This wall backs the fixed jaw plate of a rock crusher. Heights are from the foundation, widths from the machine's middle.

- Side walls: S355, inner faces at ±500 mm.
- Jaw plate: its flat back is 990 mm wide and stands from 95 to 1395 mm. A 45 × 25 × 180 mm key, upright at its centre, keeps it from shifting sideways.
- Two M36 bolts at ±222 mm, 1425 mm up, pull the plate's wedge toward the wall.
- A seat bar under the plate, and a stop bar from 1465 to 1490 mm, join the same face.
- Five level ribs, 40 mm thick at 312 mm pitch, back the wall. The lowest starts at 62 mm.
- A feed lip slopes down into the machine at 40 degrees. Its underside is 1511 mm up at the jaw plate's back.
- Load: 1.6 MN peak at the plate's middle, 250 times a minute.
- 40 a year.

The jaw plate must lie flat, or the crushing force will bend it. I flame cut the wall from 80 mm S355, weld its ribs and the side walls on, and only then face it to 75 mm, so that welding distortion is milled away.

The ribs leave 272 mm between them. If one such bay took the whole 1.6 MN, the pressure would be 1.6 × 10⁶ / (272 × 990) = 5.9 MPa. Where the keyway leaves 60 mm, the bending stress is then 5.9 × 272² / (2 × 60²) = 61 MPa, low enough for a load that returns 250 times a minute.

The jaw plate's back comes within 5 mm of the side walls, where a fillet weld would hold it off. So both side edges have 20 mm bevels on that face, and their welds finish flush. The top is bevelled at 40 degrees to go under the feed lip.

An upright keyway, 15 mm deep, takes the key. The two bolt holes are 39 mm.

CAD program (FreeCAD, mm):

```python
"""Front wall. y = 0 is its lower edge, 40 above the foundation. z = 0 is the face that the fixed jaw plate lies on; its sides are bevelled for groove welds, its top to go under the feed lip."""

import math
import FreeCAD as App
import Part
from FreeCAD import Vector


def sin(angle):
    return math.sin(math.radians(angle))


def cos(angle):
    return math.cos(math.radians(angle))


def tan(angle):
    return math.tan(math.radians(angle))


def swung(point, angle, origin=(0, 0)):
    """A point of a side view that is turned by angle and set at origin."""
    return (origin[0] + point[0] * cos(angle) - point[1] * sin(angle), origin[1] + point[0] * sin(angle) + point[1] * cos(angle))


SIDES = (-1, 1)                             # either side of the machine's middle
INSIDE = 500
PLATE_T = 40
SKIM = 5                                    # milled off the seating faces after welding
WELD_BEVEL = 20                             # for groove welds that are milled flush with those faces
FRONT_WALL_X, FRONT_WALL_T, FRONT_WALL_TOP = 1210, 80 - SKIM, 1548                  # outer face
FIXED_SEAT_X = FRONT_WALL_X - FRONT_WALL_T
LIP_TOP = (1298, 1700)
LIP_SLOPE = 40
LIP_NOSE = swung((0, -PLATE_T), LIP_SLOPE, LIP_TOP)
TIGHT = 0.04
SPIGOT_PLAY = 0.1
KEY_W = 45
KEY_L = 180
KEY_IN_SHAFT = 15
KEYWAY = (KEY_W - TIGHT, KEY_L + 2 * SPIGOT_PLAY)             # width P9
JAW_PLATE_L = 1300
FIXED_PLATE_Z = 95
WEDGE_BOLT_UP = 30
WEDGE_BOLT_Y = 222
WEDGE_BOLT_Z = FIXED_PLATE_Z + JAW_PLATE_L + WEDGE_BOLT_UP
CLEAR = {8: 9, 12: 13.5, 16: 17.5, 20: 22, 24: 26, 30: 33, 36: 39, 48: 52}


def under_lip(x):
    """Height of the feed lip's underside."""
    return LIP_NOSE[1] - (LIP_NOSE[0] - x) * tan(LIP_SLOPE)


def section(points):
    """A closed outline to revolve or extrude."""
    return Part.Face(Part.makePolygon(points + points[:1]))


def key_pocket():
    """DIN 6885 A keyway along y, in a face at z = 0."""
    r = KEYWAY[0] / 2
    y = KEYWAY[1] / 2 - r
    z = -KEY_IN_SHAFT
    outline = Part.Wire([
        Part.LineSegment(Vector(r, -y, z), Vector(r, y, z)).toShape(),
        Part.Arc(Vector(r, y, z), Vector(0, y + r, z), Vector(-r, y, z)).toShape(),
        Part.LineSegment(Vector(-r, y, z), Vector(-r, -y, z)).toShape(),
        Part.Arc(Vector(-r, -y, z), Vector(0, -y - r, z), Vector(r, -y, z)).toShape(),
    ])
    return Part.Face(outline).extrude(Vector(0, 0, 2 * KEY_IN_SHAFT))


def cross_plate(height, thickness, holes=(), width=2 * INSIDE):
    """A rectangular plate, centred across its width; holes are (across, up, diameter)."""
    plate = Part.makeBox(width, height, thickness, Vector(-width / 2, 0, 0))
    for across, up, d in holes:
        plate = plate.cut(Part.makeCylinder(d / 2, thickness + 2, Vector(across, up, -1)))
    return plate


wall = cross_plate(FRONT_WALL_TOP - PLATE_T, FRONT_WALL_T, [(s * WEDGE_BOLT_Y, WEDGE_BOLT_Z - PLATE_T, CLEAR[36]) for s in SIDES])
side_edges = [e for e in wall.Edges
              if abs(abs(e.CenterOfMass.x) - INSIDE) < 0.01 and abs(e.CenterOfMass.z) < 0.01]
wall = wall.makeChamfer(WELD_BEVEL, side_edges)

low, high = under_lip(FIXED_SEAT_X) - PLATE_T, under_lip(FRONT_WALL_X) - PLATE_T
lip_bevel = section([Vector(-INSIDE, low, 0), Vector(-INSIDE, high, FRONT_WALL_T), Vector(-INSIDE, high, 0)])
wall = wall.cut(lip_bevel.extrude(Vector(2 * INSIDE, 0, 0)))

wall = wall.cut(key_pocket().translated(Vector(0, FIXED_PLATE_Z + JAW_PLATE_L / 2 - PLATE_T, 0)))

result = wall
Part.show(result)
```
